This cover closes a micro servo's gearbox, hangs the servo in its tray and carries the output's upper bearing, in spray and short dunkings. Datum is the middle of the seam, z up. The case's rim, 22.06 x 11.06 mm, enters to z = 0.5. At x = 5.6 a 9.64 mm wheel turns up to z = 1.75, a 9.06 mm wheel from 3.75 to 6.35, then come a bearing bush 6.46 mm across from 6.45 to 9.35 and a 5 x 0.6 O-ring on a 4.97 mm shaft, which carries a horn with a 7 mm hub from z = 10.7 up. The bush passes on 104 N sideways. A 30° lug on the upper wheel, at radius 3.3 to 4.45 and up to z = 7.65, must stop after 220°, half of it to each side of +x, and presses with 58 N. At x = -0.1 a 1 mm pin ends at z = 9.2, with a 9.04 mm wheel on it up to 3.35 and a 3.54 mm pinion up to 6.4. Screws of 1.2 mm come down at (-10, ±4.5) and up at (9.8, ±4.3). The tray has M2 screws 28 mm apart and 36 mm of length. We need 100,000 a year.

Stop, bearing and mounting loads all meet here, so the cover is one moulding in PBT with 30% glass. The lug's 58 N on about 1.15 x 1.1 mm is 46 MPa, near the yield of plain ABS.

A two-lobed tower follows the gears: 11 mm over the output and 5.3 mm over the pinion. Its wall is about 0.8 mm beside the wheel. The lug runs in a 250° track, whose two ends are the stops, so no extra part is needed.

Everything in the tower enters from below: O-ring, then bush. The ring's gland is 5.95 mm across, which squeezes the cord 18%, and a 5.2 mm lip above keeps it in. The pin's hole is blind under its own boss, so water has no path there.

Tabs 1.2 mm thick span 32.6 mm and lie flush with the seam. That lets the mould part on one flat plane. A 0.45 mm skirt laps the case's rim.

The part in build123d (millimetres):

```python
"""Cover. It is built from the middle of the seam at z = 0; the heights named _Z count from the case's foot, 15.8 mm lower."""

import math
from build123d import *

DRAFT = 0.5  # degrees, on the mouldings
PLAY, END_FLOAT = 0.03, 0.05  # running clearance on the diameter, and under each gear
CHAMFER, LEAD_IN = 0.1, 0.3
LENGTH, WIDTH, CORNER_R = 23, 12, 1.3  # at the foot of the case and of the cover
WALL, INSIDE_R = 0.9, 0.25
SEAM_Z = 15.8
RIM_Z, SKIRT_T = 16.3, 0.45  # the cover seats on the rim alone, and its skirt laps it
LABEL_SCREWS = [(-10, side * 4.5) for side in (-1, 1)]  # from above, through the cover into the case
TOWER_SCREWS = [(9.8, side * 4.3) for side in (-1, 1)]  # from below, through the case into the cover
SCREW_HOLE_D = 1.3
PILOT_D, PILOT_DEPTH, PILOT_POST_R, HOLE_POST_R = 1, 4, 1.4, 1.65  # the pilots narrow by their draft
TOP_Z, SHOULDER_Z, TOWER_Z, PIN_BOSS_Z = 21.5, 25.5, 26, 26.6
TOWER_D, CROWN_D, LOBE_D, PIN_BOSS_D = 11, 9.4, 5.3, 2.6
EDGE_R, BLEND_R, FOOT_BLEND_R = 0.25, 0.4, 0.15
TAB_SPAN, TAB_W, TAB_T, TAB_R = 32.6, 11.6, 1.2, 0.9
MOUNT_PITCH, MOUNT_D = 28, 2.2
SCREW_SINK, SCREW_SINK_D = 0.4, 2.3
WHEEL_ROOM_D, TOWER_ROOM_D, LOBE_ROOM_D = 9.95, 9.45, 3.85  # at the seam
COLLAR_D, COLLAR_Z = 6.9, 26.3  # under the horn's hub, round the seal
STAGES = [(0.2, 9, 46, 0.7), (0.2, 10, 47, 0.8), (0.2, 13, 44, 1.2), (0.3, 9, 29, 2.6)]
WHEEL_GAP = 0.4  # between wheels that overlap; all end floats together use 0.25 of it
PIN_D, PIN_L, PIN_DEPTH, PIN_END_GAP = 1, 12, 2.5, 0.3  # captive between blind holes in deck and cover
CENTRES = [m * (small + large) / 2 for m, small, large, _ in STAGES]
OUTPUT_X = 5.6
PIN_X = OUTPUT_X - CENTRES[3]
DECK_Z = 14.6
THRUST_PAD_H = 0.1
DECK_TOP_Z = DECK_Z + WALL
WHEEL_Z = [DECK_TOP_Z + THRUST_PAD_H + END_FLOAT + sum(face + WHEEL_GAP for *_, face in STAGES[:k]) for k in range(4)]
OUTPUT_TOP_Z = WHEEL_Z[3] + STAGES[3][3]
TOWER_ROOF_Z = OUTPUT_TOP_Z + 4 * END_FLOAT
TRAVEL = 220
LUG_ANGLE = 30
LUG_R = 4.45
LUG_H = 1.3
LUG_GAP = 0.15
BUSH_BORE, BUSH_SEAT_D, BUSH_L = 5, 6.4, 2.9
BUSH_Z = OUTPUT_TOP_Z + 2 * END_FLOAT
GLAND_D = 5.95
GLAND_L = 0.75
LIP_D = 5.2
GLAND_Z = BUSH_Z + BUSH_L
UP = (Align.CENTER, Align.CENTER, Align.MIN)


def sector(inner_r, outer_r, angle):
    """Part of a ring, centred on +x."""
    with BuildSketch() as outline:
        with BuildLine():
            outer = CenterArc((0, 0), outer_r, -angle / 2, angle)
            inner = CenterArc((0, 0), inner_r, -angle / 2, angle)
            Line(inner @ 0, outer @ 0)
            Line(inner @ 1, outer @ 1)
        make_face()
    return outline.sketch.face()


def case_outline(inset=0, mode=Mode.ADD):
    """The plan of the case, drawn in all round."""
    return RectangleRounded(LENGTH - 2 * inset, WIDTH - 2 * inset, CORNER_R - inset, mode=mode)


def drawn_in(z):
    """How far the draft has drawn the case in at a height."""
    return z * math.tan(math.radians(DRAFT))


def level(z):
    return Plane.XY.offset(z)


def drafted_pin(diameter, height, mode=Mode.ADD):
    """An upright round that narrows from its foot by the draft; with a negative height it hangs."""
    return Cone(diameter / 2, diameter / 2 - drawn_in(abs(height)), abs(height), rotation=(180 * (height < 0), 0, 0), align=UP, mode=mode)


def circles_at(part, z, radius):
    """The round edges of one radius at one height."""
    return [e for e in part.edges().filter_by(GeomType.CIRCLE) if abs(e.center().Z - z) < 1e-3 and abs(e.radius - radius) < 0.06]


def lead_in(diameter, size=LEAD_IN, mode=Mode.ADD):
    """The mouth of a bore that is entered from below."""
    return Cone(diameter / 2 + size / 2, diameter / 2, size, align=UP, mode=mode)


def cover_room():
    """The gearbox inside the cover, from the seam at z = 0"""
    rim, ceiling, roof = RIM_Z - SEAM_Z, TOP_Z - WALL - SEAM_Z, TOWER_ROOF_Z - SEAM_Z
    track = sector(BUSH_BORE / 2, LUG_R + LUG_GAP, TRAVEL + LUG_ANGLE)
    with BuildPart() as room:
        with BuildSketch():
            case_outline(WALL)
        extrude(amount=ceiling, taper=DRAFT)
        fillet(room.edges().group_by(Axis.Z)[-1], INSIDE_R)
        # corner posts: the short screws pass through two, and the long ones end in the others
        with BuildSketch():
            for places, radius in ((LABEL_SCREWS, HOLE_POST_R), (TOWER_SCREWS, PILOT_POST_R)):
                with Locations(*places):
                    Circle(radius)
        extrude(amount=ceiling, taper=-DRAFT, mode=Mode.SUBTRACT)
        with BuildSketch():
            case_outline(SKIRT_T)
        extrude(amount=rim)
        with BuildSketch():
            case_outline(SKIRT_T - CHAMFER)
        extrude(amount=2 * CHAMFER, taper=30)
        with Locations(level(rim)):
            with Locations(*TOWER_SCREWS):
                drafted_pin(PILOT_D, PILOT_DEPTH)
                lead_in(PILOT_D)
        # room for the second wheel, the output gear and the last pinion
        for x, diameter, height in ((OUTPUT_X, WHEEL_ROOM_D, WHEEL_Z[2] - SEAM_Z), (OUTPUT_X, TOWER_ROOM_D, roof), (PIN_X, LOBE_ROOM_D, roof)):
            with Locations((x, 0)):
                drafted_pin(diameter, height)
        # the lug's track; its two ends are the stops
        with BuildSketch(level(roof)):
            with Locations((OUTPUT_X, 0)):
                add(track)
        extrude(amount=LUG_H, taper=DRAFT)
        # the bush's seat, and over its shoulder the O-ring's gland
        with Locations((OUTPUT_X, 0, roof)):
            Cylinder(BUSH_SEAT_D / 2, GLAND_Z - TOWER_ROOF_Z, align=UP)
            lead_in(BUSH_SEAT_D)
        with Locations((OUTPUT_X, 0, GLAND_Z - SEAM_Z)):
            Cylinder(GLAND_D / 2, GLAND_L, align=UP)
            lead_in(GLAND_D, 1.5 * CHAMFER)
        with Locations((PIN_X, 0, roof)):
            Cylinder((PIN_D + PLAY) / 2, DECK_TOP_Z - PIN_DEPTH + PIN_L + PIN_END_GAP - TOWER_ROOF_Z, align=UP)
            lead_in(PIN_D + PLAY, 2 * LEAD_IN)
    return room.part


def tab_blend():
    """The round in the corner between the tabs and the cover's ends."""
    with BuildPart() as blend:
        Box(TAB_SPAN, 2 * WIDTH, TAB_T, align=UP)
        with BuildSketch():
            case_outline()
        extrude(amount=TAB_T + 2 * BLEND_R, taper=DRAFT)
        fillet(blend.faces().filter_by_position(Axis.Z, TAB_T - 0.01, TAB_T + 0.01)[0].inner_wires()[0].edges(), BLEND_R)
        Box(LENGTH + 4 * BLEND_R, TAB_W - 3 * EDGE_R, TAB_T + BLEND_R, align=UP, mode=Mode.INTERSECT)
    return blend.part


top, shoulder, room, blend = TOP_Z - SEAM_Z, SHOULDER_Z - SEAM_Z, cover_room(), tab_blend()
with BuildPart() as cover:
    with BuildSketch():
        case_outline()
    extrude(amount=top, taper=DRAFT)
    fillet(cover.edges().group_by(Axis.Z)[-1], EDGE_R)
    # gear tower: the large lobe over the output gear, the small one over the last pinion
    with BuildPart() as tower:
        for x, diameter in ((OUTPUT_X, TOWER_D), (PIN_X, LOBE_D)):
            with Locations((x, 0, top)):
                Cone(diameter / 2, diameter / 2 - (shoulder - top) * math.tan(math.radians(2 * DRAFT)), shoulder - top, align=UP, rotation=(0, 0, 180 * (x > PIN_X)))
        fillet([e for e in tower.edges() if top + 1 < e.center().Z < shoulder - 1], 2 * BLEND_R)
        fillet(tower.edges().group_by(Axis.Z)[-1], BLEND_R)
    fillet(cover.faces().filter_by_position(Axis.Z, top - 0.01, top + 0.01)[0].inner_wires()[0].edges(), FOOT_BLEND_R)
    # on the tower stand the pin's boss, and the crown with its collar
    with Locations((PIN_X, 0, shoulder)):
        Cylinder(PIN_BOSS_D / 2, PIN_BOSS_Z - SHOULDER_Z, align=UP)
    fillet(cover.edges().group_by(Axis.Z)[-1] + circles_at(cover.part, shoulder, PIN_BOSS_D / 2), BLEND_R)
    with BuildPart() as crown:
        with Locations((OUTPUT_X, 0, shoulder)):
            Cylinder(CROWN_D / 2, TOWER_Z - SHOULDER_Z, align=UP)
            fillet(crown.edges().group_by(Axis.Z)[-1], EDGE_R)
            Cylinder(COLLAR_D / 2, COLLAR_Z - SHOULDER_Z, align=UP)
    # mounting tabs
    with BuildPart() as tabs:
        with BuildSketch():
            RectangleRounded(TAB_SPAN, TAB_W, TAB_R)
            with GridLocations(MOUNT_PITCH, 0, 2, 1):
                Circle(MOUNT_D / 2, mode=Mode.SUBTRACT)
        extrude(amount=TAB_T)
        fillet(tabs.edges().group_by(Axis.Z)[-1], EDGE_R)
    add(blend)
    add(room, mode=Mode.SUBTRACT)
    with Locations((OUTPUT_X, 0, shoulder)):
        Cylinder(LIP_D / 2, COLLAR_Z - SHOULDER_Z, align=UP, mode=Mode.SUBTRACT)
    with Locations(level(top)):
        with Locations(*LABEL_SCREWS):
            Hole(SCREW_SINK_D / 2, SCREW_SINK)
            drafted_pin(SCREW_HOLE_D + 2 * drawn_in(top), -top, Mode.SUBTRACT)

result = cover.part
```
